Steel shot S170, with grains of about 0.4 mm, falls out of a fixed nozzle inside a 30 mm cross bore, and this rotating part must stop the stream in one position and leave it free after a quarter turn, without ever pinching a grain. The nozzle's slot is 10 x 24 mm, its outside 13 x 27, and its mouth lies 8 mm below the bore's axis. Measured along the axis from the nozzle's middle, acetal bushes for a 10 mm journal lie from 19.5 to 27.5 mm on both sides. A separate plug, 23.97 mm across and 3 mm thick, fills the right end from 15 to 18 mm and carries the right journal. On the left an actuator's 4 mm stem reaches in to 28 mm, with a flat from 36 mm to its end that faces the viewer while the stream is stopped; it gives 0.25 N m and has a return spring.

A gate that cuts across the stream would trap shot at its edge. I use a shallow cup under the mouth instead: the shot piles up in it at its natural slope and stops by itself.

The part starts as a 27 mm drum, 1.5 mm clear in its bore, hollowed to 24 from the right. Everything between the ends that lies above the nozzle's mouth is then milled away. What stays is a trough 30 mm long, 18 wide and 4 deep, its rim level with the mouth. After a quarter turn the trough stands 8 mm to the side, and the nozzle's flank is at 6.5, so again 1.5 mm is free and the stream falls past. The overlap is small, and dribbling has to be tested.

Brass suits it: steel shot doesn't cling to it, it doesn't rust, and it turns cleanly with a 1.5 mm wall. The left journal is 9.95 mm, drilled 4.1 for the stem, with an M3 set screw onto the flat.

CAD program (CadQuery, mm):

```python
"""Valve shaft. A dipper valve, with no magnet. Shut, its cup lies under the nozzle, with its rim level with the mouth, and the shot stands in it at its angle of repose;
a quarter turn takes the cup wholly out of the stream. It passes nozzle and bore 1.5 clear, so it never pinches a grain.
Drawn shut, from the nozzle's middle on the axis: z runs along the axis to the right, +y is up toward the nozzle, and -x faces the viewer"""

import cadquery as cq

LEAD_IN = 0.5
NOZZLE_L = 24
NOZZLE_WALL = 1.5
DIPPER_BORE = 24
VALVE_D = 27
VALVE_GAP = 1.5
VALVE_RIM = 8
VALVE_END_T = 3
VALVE_HALF = NOZZLE_L / 2 + NOZZLE_WALL + VALVE_GAP
VALVE_STUB_D = 10
VALVE_FROM = -37
VALVE_STEM_D = 4
VALVE_STEM_L = 10


def valve_profile():
    r, bore, stub, end = VALVE_D / 2, DIPPER_BORE / 2, (VALVE_STUB_D - 0.05) / 2, VALVE_HALF + VALVE_END_T
    return [(0, VALVE_FROM), (stub - LEAD_IN, VALVE_FROM), (stub, VALVE_FROM + LEAD_IN), (stub, -end), (r - LEAD_IN, -end), (r, LEAD_IN - end), (r, end), (bore, end), (bore, -VALVE_HALF), (0, -VALVE_HALF)]


opening = (
    cq.Workplane("XY")
    .box(2 * VALVE_D, VALVE_D, 2 * VALVE_HALF, centered=(True, False, True))
    .translate((0, -VALVE_RIM, 0))
)
stem_hole = cq.Workplane("XY", origin=(0, 0, VALVE_FROM)).circle((VALVE_STEM_D + 0.1) / 2).extrude(VALVE_STEM_L)
cross_hole = cq.Workplane("YZ", origin=(-VALVE_STUB_D / 2, 0, VALVE_FROM + 5)).circle(3 / 2).extrude(VALVE_STUB_D / 2)

shaft = (
    cq.Workplane("XZ")
    .polyline(valve_profile())
    .close()
    .revolve(360, (0, 0, 0), (0, 1, 0))
    .cut(opening)
    .cut(stem_hole)
    .cut(cross_hole)
)

result = shaft
```
